Moulded plastic floats sit on 30 mm round cross tubes, held sideways between pinned collars. The moulded width between a pair of collars may come out up to 2 mm too large or too small, while the collars' pin holes are drilled in advance. Design the piece that makes up the difference.

Taken from the tube's axis, the collar's face is 56 mm in diameter. At the aft tube the piece bears on the float itself: a round recess, 61 mm across at its floor, with a wall that flares outward at 30° to the tube's axis, a 3 mm corner radius between floor and wall, and a central mouth that is rounded out to 46.4 mm. At the fore tube it bears on a spacer, 40 mm outside and 31 mm inside.

Each place carries up to 250 N along the tube, and is wet all year. It is fitted by hand while the collar is off. A craft of nominal width has one behind each of its eight collars, so 200 a year.

The adjustment settles the thickness. With 1 mm pieces and one behind each collar as the normal state, taking out both gives 2 mm more room, and adding one on each side gives 2 mm less. One size covers the whole range.

The outside is 56 mm, like the collar. It has to be well over 46.4 mm, or it would sink into the float's rounded mouth, and under 57.5 mm, where the recess's corner radius begins. The 31 mm bore slips over the tube with 1 mm of play.

Acetal doesn't corrode against the aluminium tube and takes up little water. On the spacer, the smaller seat, 250 N over roughly 400 mm² is 0.6 MPa, which it bears easily. A plain flat ring is laser-cut from sheet, with no tool to pay for.

CAD program (CadQuery, mm):

```python
"""Shim."""

import cadquery as cq

TUBE_D = 30
COLLAR_D = 56
SPACER_BORE = TUBE_D + 1
SHIM_T = 1  # none, one or two go behind each collar, to suit a saddle that is moulded 2 too wide or too narrow

bore = SPACER_BORE
outside = COLLAR_D
high = SHIM_T

result = cq.Workplane("XY").circle(outside / 2).circle(bore / 2).extrude(high)
```
